- Two weighing levers lie one above the other. This piece hangs on the upper one and carries the nose of the lower one.
- Datum: the upper knife's edge, which points up. The lower knife's edge points down, 29 mm below it.
- Both knives are 6.05 mm square, stand on edge and are 22 mm long. They stick out on both sides of 5 mm thick levers, which reach 12 mm above and below their edges.
- The knives must rock freely in it without wearing a groove.
- It carries up to 260 N in tension.
- The scale is carried about by hand: the piece must not drop off either knife.
- Free room: 37 mm above the datum, 41 mm below.
- 2,000 a year; no oil.

The pull must be shared on both sides of the levers, so the hanger is a U of 2 mm DC01 sheet whose bridge passes over the upper lever with 4 mm to spare. The cheeks stand 6.5 mm apart, 0.75 mm clear of each lever face.

Each cheek has two 120-degree Vs, 29 mm apart, wider than the knife's 90-degree edge so that it can rock. Each opening closes again about 1.5 mm behind its knife, which keeps the knives in when the scale is lifted.

The cheeks are 21 mm wide and leave at least 3.5 mm beside each opening: 260 N over four strips of 3.5 x 2 mm is 9 MPa. Soft sheet is cut and folded first and then case-hardened, so the Vs resist wear. It is blackened, since plating would build up in the Vs.

CAD program (CadQuery, mm):

```python
"""Centre hanger, drawn upside down, bridge down: the upper knife's edge lies at the origin, the lower one's in the V above."""

from math import cos, radians, tan
import cadquery as cq

EYE_SLOPE = 30
EYE_ROOT = 1
KITE_W = 14
KITE_L = 10.4
EYE_APEX = EYE_ROOT / cos(radians(EYE_SLOPE)) - EYE_ROOT
STIRRUP_W = 28
STIRRUP_T = 2
STIRRUP_R = 2
LEVER_GAP = 6.5
LONG_Z = 53
SHORT_Z = 24
LEVER_H = 24
LINK_W = 21


def kite():
    """A V of 120 degrees for an edge at the origin, closed so near behind the knife that it stays in its seat when the scale is carried."""
    half, flank = KITE_W / 2, EYE_APEX - KITE_W / 2 * tan(radians(EYE_SLOPE))
    points = [(0, EYE_APEX), (-half, flank), (0, -KITE_L), (half, flank), (0, EYE_APEX)]
    return cq.Sketch().polygon(points).vertices().fillet(EYE_ROOT)


def saddle(gap, top, bottom):
    """A U that straddles a lever: cheeks up to top, the inside of its bridge at bottom."""
    inside = (
        cq.Workplane("XY", origin=(0, 0, bottom))
        .box(LINK_W, gap, top - bottom, centered=(True, True, False))
        .edges("|X and <Z")
        .fillet(STIRRUP_R)
    )
    return (
        cq.Workplane("XY", origin=(0, 0, bottom - STIRRUP_T))
        .box(LINK_W, gap + 2 * STIRRUP_T, top - bottom + STIRRUP_T, centered=(True, True, False))
        .edges("|X and <Z")
        .fillet(STIRRUP_R + STIRRUP_T)
        .edges("|Y and >Z")
        .fillet(8)
        .cut(inside)
    )


span = LONG_Z - SHORT_Z
eyes = (
    cq.Workplane("XZ")
    .placeSketch(
        kite().moved(cq.Location((0, span, 0))),
        kite().moved(cq.Location((0, 0, 0), (0, 0, 1), 180)),
    )
    .extrude(STIRRUP_W, both=True)
)

# ties the lower lever (SHORT_Z) to the upper one (LONG_Z)
hanger = saddle(LEVER_GAP, span + 7, -LEVER_H / 2 - 4).cut(eyes)

result = hanger
```
